The doorway of a simulator ball is a spherical pentagon, and along each side runs a rolled rib 90 mm wide and 6 mm thick, whose inner face has a radius of 876.9 mm. On the doorway side no brace backs the rib, yet a drive wheel crosses the shut door and presses on its edge with up to 3.6 kN. We need a stiffener for each rib. On one side the hinge's block reaches to 23 mm from the rib's edge at the opening. The stiffener has to fit between that block and the edge, and between the rib's ends, 19.2° either side of the middle. On two of the sides a plastic wedge on the door slides in past the stiffener's inner edge, 30° off the ball's radius, and then hooks under it. All five should be alike, which makes 60 a year.

Flat on its side, the rib has a second moment of only 90 × 6³ / 12 = 1,620 mm⁴. A bar standing 25 mm deep and 20 mm thick has 20 × 25³ / 12 = 26,000 mm⁴, sixteen times as much, and leaves the doorway clear.

Rolling such a bar on edge to a true arc is awkward. I cut it by laser from 20 mm 6061 plate instead, so its outer edge has the rib's 876.9 mm radius as cut and bears along its whole length.

Three M6 threads, 16 mm deep, enter the outer edge at the middle and 14° to each side, and take screws through the rib. The inner edge on the door's side is milled to a chamfer, 4 mm along the radius and 2.3 mm deep. That is the 30° slope on which the wedge slides and hooks. All five get it, so there is one part to make.

CAD program (FreeCAD, mm):

```python
"""Door surround. It lies flat, with the rib's axis as z: z = 0 is the face flush with the rib's edge at the opening, and y points outward through the rib's middle."""

import FreeCAD as App
import Part
from FreeCAD import Vector
from math import atan, cos, degrees, radians, sin, sqrt, tan

BALL_R = 900
PANEL_T = 16
SHELL_IN = BALL_R - PANEL_T
EDGE_TILT = degrees(atan(2 / (1 + sqrt(5))))  # from a pentagon's middle to the middle of an edge
CORNER_TILT = degrees(atan(tan(radians(EDGE_TILT)) / cos(radians(36))))  # and to a corner
HALF_SEAM = 90 - EDGE_TILT - CORNER_TILT
FRAME_T = 6
RIB_W = 90
RIB_R = sqrt(SHELL_IN**2 - (RIB_W / 2) ** 2)  # a strip's edges touch the inside of the ball's shell
RIB_IN = RIB_R - FRAME_T
NODE_IN = RIB_W / 2 * tan(radians(30))  # the ribs end at a triangular plate in each corner; this is from its middle to its sides
JOINT_GAP = 0.3
HOOP_TAP = 16
SURROUND_T, SURROUND_IN, SURROUND_SCREWS = 20, RIB_IN - 25, (-14, 0, 14)
LAND_W, LAND_SLOPE = 4, 30  # the surround's inner edge is chamfered along the wedges' way in
LAND_DEEP = LAND_W * tan(radians(LAND_SLOPE))


def end_point(side, r):
    """Where the surround's end on that side meets the circle of radius r."""
    inset = NODE_IN + JOINT_GAP
    end = App.Rotation(Vector(0, 0, 1), -side * HALF_SEAM)
    return end.multVec(Vector(-side * inset, sqrt(r**2 - inset**2), 0))


def surround_outline():
    """Flat, about the ball's centre; its ends lie under the ends of its rib."""
    outer_right, outer_left = end_point(1, RIB_IN), end_point(-1, RIB_IN)
    inner_right, inner_left = end_point(1, SURROUND_IN), end_point(-1, SURROUND_IN)
    return Part.Face(Part.Wire([
        Part.Arc(outer_right, Vector(0, RIB_IN, 0), outer_left).toShape(),
        Part.LineSegment(outer_left, inner_left).toShape(),
        Part.Arc(inner_left, Vector(0, SURROUND_IN, 0), inner_right).toShape(),
        Part.LineSegment(inner_right, outer_right).toShape(),
    ]))


bar = surround_outline().extrude(Vector(0, 0, SURROUND_T))
bar = bar.cut(Part.makeCone(SURROUND_IN + LAND_W, SURROUND_IN - LAND_W, 2 * LAND_DEEP))

for angle in SURROUND_SCREWS:
    outward = Vector(sin(radians(angle)), cos(radians(angle)), 0)
    bottom = outward * (RIB_IN - HOOP_TAP) + Vector(0, 0, SURROUND_T / 2)
    bar = bar.cut(Part.makeCylinder(6 / 2, HOOP_TAP + 1, bottom, outward))

result = bar
Part.show(result)
```
